Two of these links, side by side and meshing with each other, swing the fingers of a toy gripper in opposite ways. Each turns on a 5 mm post, the posts being 20 mm apart, and one is also driven by a 9-tooth pinion of module 0.8, shifted by +0.4, 13.92 mm from its post. A finger hangs on a 4.2 mm stud 30 mm from the post, with 3.4 mm of length for the link under its screw; a fixed sleeve ends 9.8 mm above the link's underside, and the pinion's teeth reach 5 mm above it. The links swing between 15 and 77 degrees from the hand's centreline, greased and indoors, and a child pulling at the fingers puts up to 0.87 N m on the driven one; 100,000 are made a year, and one mould should serve both sides.

Twenty millimetres between equal gears of module 0.8 means 25 teeth, which also suits the pinion's centre distance. The teeth are set a quarter pitch, 3.6 degrees, off the arm. Two identical links then mesh with their arms mirrored, so one mould makes both.

Acetal gives finished, slippery teeth from the mould. They use all 5 mm of the pinion. At 0.87 N m the load is 87 N and the root stress 87 / (5 x 0.8 x 0.34) = 64 MPa, against about 65 for acetal. That leaves no real margin and has to be tested.

The hub is 9.6 mm high, just under the sleeve. With 0.2 mm of play on the post the finger can tilt about 1.2 degrees; a 5 mm hub would allow 2.3. Around it the gear is sunk to a 2 mm web to even out the walls. The arm is 3 mm thick and ends in an eye with a 4.4 mm bore.

The model, in CadQuery:

```python
"""Toothed link."""

from math import acos, cos, degrees, pi, radians, sin, tan
import cadquery as cq

RIB_DRAFT, UNDRAFTED = 0.6, 3  # an angle, and the depth that needs none
PLAY = 0.2  # at link pivots
LEAD_IN = 0.3
COARSE = 0.8
SECTOR_Z = 25
JOINT_FORM = (0, 1.1, 1.25)
BACKLASH = 0.08  # in modules, on each gear


def polar(r, angle):
    return r * cos(radians(angle)), r * sin(radians(angle))


STUD_D, EYE_D, BAR_W = 4.2, 7.2, 5
FINGER_LINK = 30
LINK_T = 3
SECTOR_T = 5
SECTOR_POST_D = 5
SECTOR_HUB_D, SECTOR_HUB_H = 8.4, 9.6


def spun(*corners, x=0):
    """Corners (r, z) revolved about the upright axis at x."""
    return cq.Workplane("XZ", origin=(x, 0, 0)).polyline(corners).close().revolve(360, (0, 0, 0), (0, 1, 0))


def taper(depth):
    """How much a round's radius at each end differs from that at its middle."""
    return 0 if depth <= UNDRAFTED + 0.01 else depth / 2 * tan(radians(RIB_DRAFT))


def core_pin(d, depth, x=0):
    """The pin of a cored hole from z = 0 up, with a lead-in at its foot."""
    r, off = d / 2, taper(depth)
    return spun((0, 0), (r + off + LEAD_IN, 0), (r + off, LEAD_IN), (r - off, depth), (0, depth), x=x)


def gear(module, teeth, shift, addendum, dedendum):
    """Involute teeth of 20 degrees with fully rounded roots, the first one on the x axis."""
    pressure, pitch = radians(20), module * teeth / 2
    base, tip, root = pitch * cos(pressure), pitch + module * (addendum + shift), pitch - module * (dedendum - shift)
    start = max(base, root + module / 2)

    def half(r):
        roll = acos(base / r)
        return degrees((pi / 2 + 2 * shift * tan(pressure) - BACKLASH) / teeth + tan(pressure) - pressure - tan(roll) + roll)

    step, middle = 360 / teeth, (start + tip) / 2
    profile = cq.Workplane("XY").moveTo(*polar(start, -half(start)))
    for a in (k * step for k in range(teeth)):
        profile = (
            profile
            .threePointArc(polar(middle, a - half(middle)), polar(tip, a - half(tip)))
            .lineTo(*polar(tip, a + half(tip)))
            .threePointArc(polar(middle, a + half(middle)), polar(start, a + half(start)))
            .threePointArc(polar(root, a + step / 2), polar(start, a + step - half(start)))
        )
    return profile.close()


def make_toothed_link():
    """Its teeth stand a quarter pitch off the arm, so the same piece serves left and right."""
    link = gear(COARSE, SECTOR_Z, *JOINT_FORM).extrude(SECTOR_T).rotate((0, 0, 0), (0, 0, 1), 90 / SECTOR_Z)
    arm = (
        cq.Workplane("XY")
        .polyline([(8, -3), (FINGER_LINK, -BAR_W / 2), (FINGER_LINK, BAR_W / 2), (8, 3)])
        .close()
        .extrude(LINK_T)
    )
    eye = cq.Workplane("XY").center(FINGER_LINK, 0).circle(EYE_D / 2).extrude(LINK_T)
    recess = cq.Workplane("XY").workplane(offset=2).circle(14.6 / 2).extrude(SECTOR_T - 2)
    hub_top = SECTOR_HUB_D / 2 - (SECTOR_HUB_H - 2) * tan(radians(RIB_DRAFT))
    hub = spun((0, 2), (SECTOR_HUB_D / 2, 2), (hub_top, SECTOR_HUB_H), (0, SECTOR_HUB_H))
    return (
        link.union(arm.union(eye))
        .cut(recess)
        .union(hub)
        .cut(core_pin(SECTOR_POST_D + PLAY, SECTOR_HUB_H))
        .cut(core_pin(STUD_D + PLAY, LINK_T, x=FINGER_LINK))
    )


result = make_toothed_link()
```
